A benchtop homogenizer needs a housing, 3,000 a year and at most 200 mm wide and 320 mm deep, whose deck gets splashed, is wiped with 70% ethanol and holds magnetic stops round beakers. Measured from the centre of its lower rim, x right and y back, a 171 × 264 mm bottom plate closes it, the column post's 20.2 mm pilot passes the deck at y 104 and loads deck and doubler with 74 N × 115 mm = 8.5 N·m, and a mains inlet, 27.1 × 31.6 mm with snaps for a 1.5 mm panel, enters the rear at x 48, height 27. A front panel tilted toward the user takes a 170 × 62 mm film and, from its middle, a 50.3 × 19 mm display 11.5 mm left and 2.5 mm up, and an M8 potentiometer 54 mm right and 1 mm up, with a 2.6 mm peg 11.5 mm to its left.

The deck has to attract magnets, so the housing is steel: DC01 sheet, laser-cut, folded and powder-coated against splashes and ethanol. At 3,000 a year this needs no press tool.

Deck, slope and all four walls are one blank with five bends. The corner seams have a 0.2 mm gap and are welded shut, so spills can't run in there. The bend reliefs at the deck's four corners are wider: left open, they would be gaps of up to about 3 mm, through which spills would reach the mains parts. So they are filled with weld too, and ground flush before coating. The program draws the sheet as folded, before welding, with seams and reliefs open, because the blank is unfolded from it. The sheet is 1.52 mm because the inlet's snaps grip a 1.5 mm panel; the doubler stiffens the deck where the post loads it.

At 175 × 268 mm outside, the walls clear the bottom plate by 0.5 mm all round. The front slopes at 26.5° over a run of 58 mm, which leaves about 62 mm flat between its bends for the 62 mm film.

The window is 51.5 × 20 mm, so the display can sit in it with at least 0.5 mm round it. A 3 mm hole beside the 8.4 mm potentiometer hole takes the peg and stops the body turning. The lower outer rim is broken by 0.3 mm, because hands lift the base there.

The part in build123d (millimetres):

```python
"""Shell."""

from math import radians, tan
from build123d import *

BASE_W, BASE_D, BASE_H = 175, 268, 54
SLOPE, SLOPE_RUN = 26.5, 58
SHEET, BEND_R = 1.52, 1.5
SEAM = 0.2  # gap for the corner welds
RIM_BREAK = 0.3  # on the lower rim, where hands lift the base
FOOT_H = 12
INLET_X, INLET_Z, INLET_CUT = 48, 39, (27.5, 32)  # IEC C14 inlet with fuse drawer
DISPLAY_AT = (-11.5, 2.5)
WINDOW = (51.5, 20)
KNOB_AT = (54, 1)
POT_HOLE = 8.4
POT_PEG = 11.5
POT_PEG_HOLE = 3
COLUMN_Y = 104
POST_HOLE = 20.6
SLOPE_DROP = SLOPE_RUN * tan(radians(SLOPE))
SIDE = [(BASE_D / 2, 0), (BASE_D / 2, BASE_H), (SLOPE_RUN - BASE_D / 2, BASE_H), (-BASE_D / 2, BASE_H - SLOPE_DROP), (-BASE_D / 2, 0)]
PANEL = Location((0, (SLOPE_RUN - BASE_D) / 2, BASE_H - SLOPE_DROP / 2), (SLOPE, 0, 0))
INSIDE_X = BASE_W / 2 - SHEET


def lean(height, angle):
    return height * tan(radians(angle))


def side_outline():
    with BuildSketch() as outline:
        Polygon(*SIDE, align=None)
        fillet(outline.vertices().filter_by(lambda v: v.Y > 0), BEND_R + SHEET)
    return outline.sketch


def panel_holes():
    with BuildSketch() as holes:
        with Locations(DISPLAY_AT):
            Rectangle(*WINDOW)
        with Locations(KNOB_AT):
            Circle(POT_HOLE / 2)
            with Locations((-POT_PEG, 0)):
                Circle(POT_PEG_HOLE / 2)
    return holes.sketch


outer = BEND_R + SHEET
front, rear = SIDE[2][0] + lean(outer, SLOPE / 2), BASE_D / 2 - outer
with BuildPart() as shell:
    with BuildSketch(Plane.YZ):  # rear wall, deck, slope and front wall
        add(side_outline())
        offset(amount=-SHEET, mode=Mode.SUBTRACT)
        Rectangle(BASE_D - 2 * SHEET, 4 * SHEET, mode=Mode.SUBTRACT)
    extrude(amount=INSIDE_X - SEAM, both=True)
    with BuildSketch(Plane.YZ.offset(BASE_W / 2 - outer)):  # corner reliefs, filled with weld after folding
        Polygon((front, BASE_H - outer), (BASE_D, BASE_H - outer), (BASE_D, BASE_H), (front - lean(outer, SLOPE), BASE_H), align=None)
    relief = extrude(amount=outer, mode=Mode.SUBTRACT)
    mirror(relief, Plane.YZ, mode=Mode.SUBTRACT)
    with BuildSketch(Plane.XZ.offset(-rear)):  # side bends
        with Locations((BASE_W / 2 - outer, BASE_H - outer)):
            Circle(outer)
            Circle(BEND_R, mode=Mode.SUBTRACT)
            Rectangle(outer, outer, align=Align.MIN, mode=Mode.INTERSECT)
        mirror(about=Plane.YZ)
    extrude(amount=rear - front)
    with BuildSketch(Plane.YZ.offset(INSIDE_X), Plane.YZ.offset(-BASE_W / 2)):  # side walls
        add(side_outline())
        Rectangle(BASE_D, 2 * (BASE_H - outer), mode=Mode.INTERSECT)
    extrude(amount=SHEET)
    rim = shell.edges().group_by(Axis.Z)[0]
    chamfer([rim.sort_by(axis)[end] for axis in (Axis.X, Axis.Y) for end in (0, -1)], RIM_BREAK)
    with BuildSketch(PANEL):
        add(panel_holes())
    extrude(amount=-SHEET, mode=Mode.SUBTRACT)
    with Locations((0, COLUMN_Y, BASE_H)):
        Hole(POST_HOLE / 2, SHEET)
    with Locations((INLET_X, BASE_D / 2, INLET_Z - FOOT_H)):
        Box(INLET_CUT[0], 2 * SHEET, INLET_CUT[1], mode=Mode.SUBTRACT)

result = shell.part
```
